A drone's rotor booms are closed from an upper and a lower plastic shell that meet edge to edge at mid-height. The edges are only 1.2 mm thick, too little to glue by themselves. Design the piece that joins them from inside.

The boom is 36 mm wide and 32 mm high outside. Its sides lean in by 3° from the seam and soon turn into 14 mm corner radii. The free stretch between two bonded blocks is 215 mm long and straight. A 20 mm tube runs along the boom's axis and must stay clear.

The tube carries the bending. Should the shells take all of the rotor's 68 N, each seam would see about 1.3 N per mm. The lower shell is fitted first and the upper one is lowered onto it. There are four stretches with two seams each: 960 pieces a year.

The seam needs glue area and something that guides the upper shell into place. A strip 14 mm high gives each shell a 7 mm lap. At 1.3 N per mm that is 0.19 MPa, very little for epoxy. Half of the strip stands above the lower shell's edge, so the upper one finds its place as it comes down.

A flat strip would not do. The boom's side curves away so soon that, 7 mm from the seam, it lies more than 1 mm further in. A flat piece would touch only at its edges and leave a thick glue line at the seam. So the outer face follows the shells' inside at a distance of 0.15 mm, and the inner face runs parallel to it.

It is 1.8 mm thick, which leaves about 5 mm to the tube. The length stops a glue line short of both blocks.

PA12 powder printing gives the curved section without a tool, and many strips fit in one build. They stay bare for bonding.

CAD program (build123d, mm):

```python
"""Boom seam strip."""

import functools
from build123d import *

BOND = 0.15  # glue line
DRAFT = 3
BOOM_W, BOOM_H, BOOM_R, BOOM_WALL = 36, 16, 14, 1.2
POD_Y = 410
POD_D = 80
POD_BLEND = 70
CORE_END = 125
MOUNT_START = 340
BOOM_STRIP = (14, 1.8)


def block(xs, ys, zs):
    return Solid.make_box(xs[1] - xs[0], ys[1] - ys[0], zs[1] - zs[0], Plane((xs[0], ys[0], zs[0])))


def around(middle, size):
    return middle - size / 2, middle + size / 2


def boom_plan(inset=0.0):
    with BuildSketch() as plan:
        Rectangle(BOOM_W - 2 * inset, 2 * POD_Y)
        with Locations((0, POD_Y), (0, -POD_Y)):
            Circle(POD_D / 2 - inset)
        fillet([v for v in plan.vertices() if abs(abs(v.X) - BOOM_W / 2 + inset) < 1e-6], POD_BLEND + inset)
    return plan.sketch


@functools.cache
def boom_half(inset=0.0):
    with BuildPart() as half:
        extrude(boom_plan(inset), BOOM_H - inset)
        draft(half.faces().filter_by(lambda f: abs(f.normal_at().Z) < 0.5), Plane.XY, DRAFT)
        fillet(half.edges().group_by(Axis.Z)[-1], BOOM_R - inset)
    return half.part


@functools.cache
def boom_solid(inset=0.0):
    with BuildPart() as boom:
        add(boom_half(inset))
        mirror(about=Plane.XY)
    return boom.part


with BuildPart() as strip:
    add(boom_solid(BOOM_WALL + BOND))
    add(block((0, BOOM_W), (CORE_END + BOND, MOUNT_START - BOND), around(0, BOOM_STRIP[0])), mode=Mode.INTERSECT)
    add(boom_solid(BOOM_WALL + BOND + BOOM_STRIP[1]), mode=Mode.SUBTRACT)

result = strip.part
```
